Each finger of an underwater gripper ends in a solid root that holds it in the base and seals its live crimps. Sizes are from the knuckle axis, inward, and from the outer plate's middle plane, toward the palm.

Two plates, 1 mm thick and 3.6 mm apart, enter at 9.0 and 11.2 mm. Each has two legs, 2.1 mm off centre, with crimps 2.8 x 2 x 4.5 mm, whose flat blades run on inward to a board at 18.6 mm. A rubber tie, 14.4 mm across its ears, ends at 15.5 mm. A 1 mm sensor lead passes at -2 mm. The pocket is milled with 2 mm corners: 18.2 mm wide, from 8.9 to 18.6 mm, with floors at -3.5 and +6.8 mm; the upper one bears only beyond 11.5 mm. The knuckle's moment peaks at 0.35 N m, and the plates at 120 °C. Forty a year, in sea water.

Heat, insulation and sealing all point to a thermoset cast round the crimps. It is a filled epoxy of the bakelite class, good to 150 °C, and 40 a year can be poured in a simple mould.

The block is 18 mm wide, 0.1 mm clear of the pocket on each side, and fills the full 10.3 mm between the floors, so the moment goes straight into both. On the shorter, upper bearing that makes 6 x 351 / (18 x 7²) = 2.4 MPa, which is low.

It parts midway between the plates, with 1 degree of draft each way. Since the plates enter at different places, the lower half is 9.5 mm long and the upper 7.3 mm.

Each crimp lies 1.3 mm behind the face where its plate enters, with at least 2.2 mm of resin toward the pocket's floors and 1.6 mm between the upper and lower crimps. The tie's ears are buried with 1.8 mm of resin outside them. Upright corners of 2 mm match the pocket.

The part in CadQuery (millimetres):

```python
"""Root block."""

import math
import cadquery as cq

FLEXION = (62, 70, 50)  # how far each zone is curled as drawn
PLATE_T, PLATE_ROOT = 1, 5
PLATE_W, LEG_W = 6, 1.8
PLATE_SPACING = 3.6  # flexor to extensor
BEND_RADII = (15, 17.5, 20)  # of the flexor; at full curl neither plate is strained over 4 %
SENSOR_LEAD_D = 1
BOOT_W, BOOT_WALL, BOOT_EAR = 11.4, 1.1, 1.5
BOOT_BACK, BOOT_H = -0.5, 5  # it follows the flexor's bend
BOOT_TAIL = 15.5  # its end in the root block
CRIMP_WALL, CRIMP_L, BLADE_L = 0.5, 4.5, 10  # a leg's blade terminal, as crimped
ROOT_COVER = 1.3  # of epoxy before a terminal's mouth
ROOT_BLOCK_W, ROOT_BLOCK_END, ROOT_BLOCK_UNDER, ROOT_BLOCK_OVER, ROOT_BLOCK_DRAFT = 18, 18.5, 3.5, 6.8, 1
ROOT_LEAD_Z = -2  # where the sensor lead is cast through the root block
CORNER_R = 2  # of every milled pocket
SIDES = (-1, 1)


def root_face(off):
    """The x at which a plate leaves the root block and begins to bend."""
    return (BEND_RADII[0] + off) * math.tan(math.radians(FLEXION[0] / 2))


LEG_Y = (PLATE_W - LEG_W) / 2


def block_half(off, face):
    """The block from between the plates to its under or upper face."""
    length = ROOT_BLOCK_END - root_face(off)
    outline = cq.Sketch().rect(length, ROOT_BLOCK_W).vertices().fillet(CORNER_R)
    plane = cq.Plane((ROOT_BLOCK_END - length / 2, 0, PLATE_SPACING / 2), (1, 0, 0), (0, 0, face))
    return cq.Workplane(plane).placeSketch(outline).extrude(abs(face - PLATE_SPACING / 2), taper=ROOT_BLOCK_DRAFT)


def make_root_terminals(off, way):
    """A plate's two legs in their crimps; the blades run on from the barrels' walls that face the other plate."""
    width, mouth = LEG_W + 2 * CRIMP_WALL, root_face(off) + ROOT_COVER
    middles = [(side * LEG_Y, off) for side in SIDES]
    blades = [(side * LEG_Y, off + way * (PLATE_T + CRIMP_WALL) / 2) for side in SIDES]
    return (
        cq.Workplane("YZ").pushPoints(middles).rect(LEG_W, PLATE_T).extrude(root_face(off) + PLATE_ROOT)
        .union(
            cq.Workplane("YZ", origin=(mouth, 0, 0))
            .pushPoints(middles).rect(width, PLATE_T + 2 * CRIMP_WALL).extrude(CRIMP_L)
        )
        .union(
            cq.Workplane("YZ", origin=(mouth, 0, 0))
            .pushPoints(blades).rect(width, CRIMP_WALL).extrude(CRIMP_L + BLADE_L)
        )
    )


def make_root_boot():
    """Two cheeks beside the plates, with an ear at the end of each."""
    middle = BOOT_BACK + BOOT_H / 2
    cheeks = (
        cq.Workplane("YZ")
        .pushPoints([(side * (BOOT_W - BOOT_WALL) / 2, middle) for side in SIDES])
        .rect(BOOT_WALL, BOOT_H).extrude(BOOT_TAIL)
    )
    ears = (
        cq.Workplane("YZ", origin=(BOOT_TAIL - BOOT_EAR, 0, 0))
        .pushPoints([(side * (BOOT_W + BOOT_EAR) / 2, middle) for side in SIDES])
        .rect(BOOT_EAR, BOOT_H).extrude(BOOT_EAR)
    )
    return cheeks.union(ears)


def root_lead():
    """The length of the sensor lead that is cast into the root block."""
    return cq.Workplane("YZ", origin=(0, 0, ROOT_LEAD_Z)).circle(SENSOR_LEAD_D / 2).extrude(ROOT_BLOCK_END)


def make_root_block():
    """It seals the four crimps, keys the finger in its pocket, and takes the knuckle's moment into both blocks of the base."""
    return (
        block_half(0, -ROOT_BLOCK_UNDER)
        .union(block_half(PLATE_SPACING, ROOT_BLOCK_OVER))
        .cut(make_root_terminals(0, 1))
        .cut(make_root_terminals(PLATE_SPACING, -1))
        .cut(make_root_boot())
        .cut(root_lead())
    )


result = make_root_block()
```
